Oil at 8 bar has to get from a metering manifold to a felt wheel, both on the same moving carriage of a robot track. The wheel lubricates a rack on the fixed bed. Each track has one such line on either side, mirrored, so 120 a year. Take the manifold's middle as datum, at the height of its port, x outward and y to the rear. The tube's end sits in a compression fitting at x 44, y 12, facing outward. The other end sits in a fitting at x 251, y 460, entered toward the rear, at the same height. Both fittings take 4 mm tube. In between stands a drive: its jack screw's head starts at x 102, and its plate ends at y 365.

Nothing moves between the two ends, so the line can be rigid. Soft copper tube, 4 mm with a 0.5 mm wall, bends cold from the coil and seals under an olive. At 8 bar the wall carries 0.8 × 3 / (2 × 0.5) = 2.4 MPa.

The route goes round the drive. It leaves the manifold, turns to the rear at x 86, which is 14 mm clear of the jack screw's head, and turns outward at y 390, 23 mm behind the drive's plate. At x 251 it turns to the rear again and runs straight into the fitting.

All three bends have a 12 mm radius, three times the tube's diameter, so one former does them all. The tube lies in one plane. Turned over, it therefore fits the other side, and one bending job covers both.

The model, in FreeCAD:

```python
"""Felt tube."""

import math
import FreeCAD as App
import Part
from FreeCAD import Vector

TOOTH_PITCH = 10
PINION_TEETH, FELT_TEETH = 28, 16
PINION_R, FELT_R = (n * TOOTH_PITCH / math.tau for n in (PINION_TEETH, FELT_TEETH))
DRIVE_X = 232
PITCH_X = DRIVE_X + PINION_R
FELT_X = PITCH_X - FELT_R
FELT_Y = 1120
TUBE_D, TUBE_WALL, TUBE_R = 4, 0.5, 12
MANIFOLD, MANIFOLD_Y, MANIFOLD_NUT, MANIFOLD_DEPTH, PORT_PITCH = (100, 40, 30), 650, 8, 14, 12
BANJO_STOP = 10
TUBE_INNER_X = 86
TUBE_REAR_Y = 1040
PORT_X = MANIFOLD[0] / 2 + MANIFOLD_NUT - MANIFOLD_DEPTH
FELT_TUBE = [(PORT_X, PORT_PITCH, 0), (TUBE_INNER_X, PORT_PITCH, 0), (TUBE_INNER_X, TUBE_REAR_Y - MANIFOLD_Y, 0),
             (FELT_X, TUBE_REAR_Y - MANIFOLD_Y, 0), (FELT_X, FELT_Y - BANJO_STOP - MANIFOLD_Y, 0)]
corners = [Vector(*p) for p in FELT_TUBE]

# Straight runs joined by tangent arcs at the right-angled corners
edges = []
start = corners[0]
for before, corner, after in zip(corners, corners[1:], corners[2:]):
    u = (before - corner).normalize()
    v = (after - corner).normalize()
    arc_start = corner + u * TUBE_R
    arc_end = corner + v * TUBE_R
    arc_mid = corner + (u + v) * (TUBE_R * (1 - math.sqrt(0.5)))
    edges.append(Part.LineSegment(start, arc_start).toShape())
    edges.append(Part.Arc(arc_start, arc_mid, arc_end).toShape())
    start = arc_end
edges.append(Part.LineSegment(start, corners[-1]).toShape())
path = Part.Wire(edges)


def sweep_circle(radius):
    profile = Part.Wire([Part.makeCircle(radius, corners[0], corners[1] - corners[0])])
    return path.makePipeShell([profile], True, False)


tube = sweep_circle(TUBE_D / 2).cut(sweep_circle(TUBE_D / 2 - TUBE_WALL))

result = tube
Part.show(result)
```
